Job: the metal wall round the arc in a vacuum switch, between a steel end plate and a ceramic tube. Datum is the face toward the ceramic.

At the datum it seals to a copper flange, 47.5 mm across and 0.5 mm thick, that lies on the ceramic (46 mm outside, 39 mm bore). The flange has a neck of 37.3 mm bore with a 1.5 mm entry radius, and this part must centre itself there. At the other end, 15.5 mm from the datum, it meets the plate's 48.5 mm rim. The plate's 46.5 mm spigot enters by 3.3 mm and needs 0.4 mm of play on the diameter.

Inside are two live contacts 23 mm across, only one of them at this part's voltage, whose arc throws metal vapour. Outside is air at 1 bar. All seals are brazed in one furnace run, and the ceramic must not crack on cooling. Stay within 55 mm across; 60,000 a year.

Only a thin layer of copper separates this piece from the ceramic, so it is made of Kovar, whose expansion is close to that of alumina.

The wall is 0.8 mm. Outside it is 48.5 mm, flush with the plate's rim; inside it is 46.9 mm, which gives the spigot its play. Air pressure puts only 0.1 × 24 / 0.8 = 3 MPa into it. The wall stands 12 mm from the contacts and catches the vapour.

At the ceramic end the wall turns inward to form a flat sealing face 2.6 mm wide. It then turns again into a short pilot, 37.1 mm across and 2.5 mm long, which centres the can in the copper neck with 0.2 mm of play. The root of the pilot has the neck's 1.5 mm radius.

All this is one stepped cup of even thickness, so it is drawn from sheet, restruck to flatten the face, and trimmed at both ends.

The model, in build123d:

```python
"""Can."""

from build123d import *

BRAZE_PLAY = 0.2  # on the diameter of a brazed socket
CAN_D, CAN_L, CAN_T, CAN_R = 48.5, 15.5, 0.8, 1.6
PILOT_L = 2.5  # centres the can in the neck of the copper flange, which is part of a vapour shield
SHIELD_T = 0.5
SHIELD_R = 1
NECK_D = 38.3
OFFCUT = 2.5  # the can is drawn this much deeper, and its floor is cut off
PILOT_D = NECK_D - 2 * SHIELD_T - BRAZE_PLAY


def revolved(*corners):
    """A body of revolution about z through corners (diameter, z) or (diameter, z, fillet radius)."""
    with BuildPart() as body:
        with BuildSketch(Plane.XZ) as section:
            Polygon((0, corners[0][1]), *[(d / 2, z) for d, z, *_ in corners], (0, corners[-1][1]), align=None)
            for d, z, radius in (c for c in corners if len(c) == 3):
                fillet(section.vertices().sort_by_distance((d / 2, z, 0))[0], radius)
        revolve(axis=Axis.Z)
    return body.part


def can_form(wall=0, h=CAN_L):
    """The outside of the can as drawn, with its seal face on z = 0, or with wall its inside."""
    d, pilot_d = CAN_D - 2 * wall, PILOT_D - 2 * wall
    return revolved((pilot_d, wall - PILOT_L - OFFCUT, OFFCUT - wall), (pilot_d, wall, SHIELD_R + SHIELD_T + wall), (d, wall, CAN_R - wall), (d, h))


with BuildPart() as can:
    add(can_form())
    add(can_form(CAN_T), mode=Mode.SUBTRACT)
    split(bisect_by=Plane.XY.offset(-PILOT_L))

result = can.part
```
